On the front of each hip cover of a walking robot, a bright round badge shows people where the leg's sideways axis lies. It is bonded into a recess 40 mm across and 2 mm deep, centred on that axis, may stand up to 3 mm proud of the painted nylon round it, and carries no load except a knock from a passing hand or bench edge in dry rooms. The need is 40 a year.

The badge has to look like metal and survive knocks, so I make it of metal rather than paint a nylon one. Plain 6061 turns to a bright face and needs no coating indoors. It comes from bar: face, bevel and rim are cut in one chucking, so they run true to each other, and then it is parted off.

At 39.5 mm across it leaves 0.25 mm all round for the adhesive and for the scatter of a painted recess. It is 3.5 mm thick and stands 1.5 mm proud. The front edge has a bevel 1 mm high and about 1.5 mm wide, so that a sleeve or a sling slides over it and no sharp corner is left. The back is flat, for the full bonding area.

CAD program (build123d, mm):

```python
"""Hip disc."""

import math
from build123d import *

def sin(angle):
    return math.sin(math.radians(angle))


def cos(angle):
    return math.cos(math.radians(angle))


def outline(*corners):
    """A face through corners (u, v) or (u, v, radius)."""
    points, runs = [Vector(c[0], c[1]) for c in corners], []
    for k, corner in enumerate(corners):
        p = points[k]
        if len(corner) == 2 or not corner[2]:
            runs.append((p,))
            continue
        a, b = (points[k - 1] - p).normalized(), (points[(k + 1) % len(points)] - p).normalized()
        half, r = a.get_angle(b) / 2, corner[2]
        runs.append((p + a * (r * cos(half) / sin(half)), p + (a + b).normalized() * (r / sin(half) - r), p + b * (r * cos(half) / sin(half))))
    return joined(runs)


def joined(runs):
    edges = []
    for run, after in zip(runs, runs[1:] + runs[:1]):
        if len(run) == 3:
            edges.append(Edge.make_three_point_arc(*run))
        if (after[0] - run[-1]).length > 1e-6:
            edges.append(Edge.make_line(run[-1], after[0]))
    face = Face(Wire(edges))
    return face if face.normal_at().Z > 0 else -face


def turned(profile, mode=Mode.ADD):
    """Revolves the corners (diameter, z) about z."""
    revolve(Plane.XZ * outline(*((d / 2, z) for d, z in profile)), axis=Axis.Z, mode=mode)


HIP_DISC = [(0, 0), (39.5, 0), (39.5, 2.5), (36.6, 3.5), (0, 3.5)]
profile = HIP_DISC

with BuildPart() as piece:
    turned(profile)

result = piece.part
```
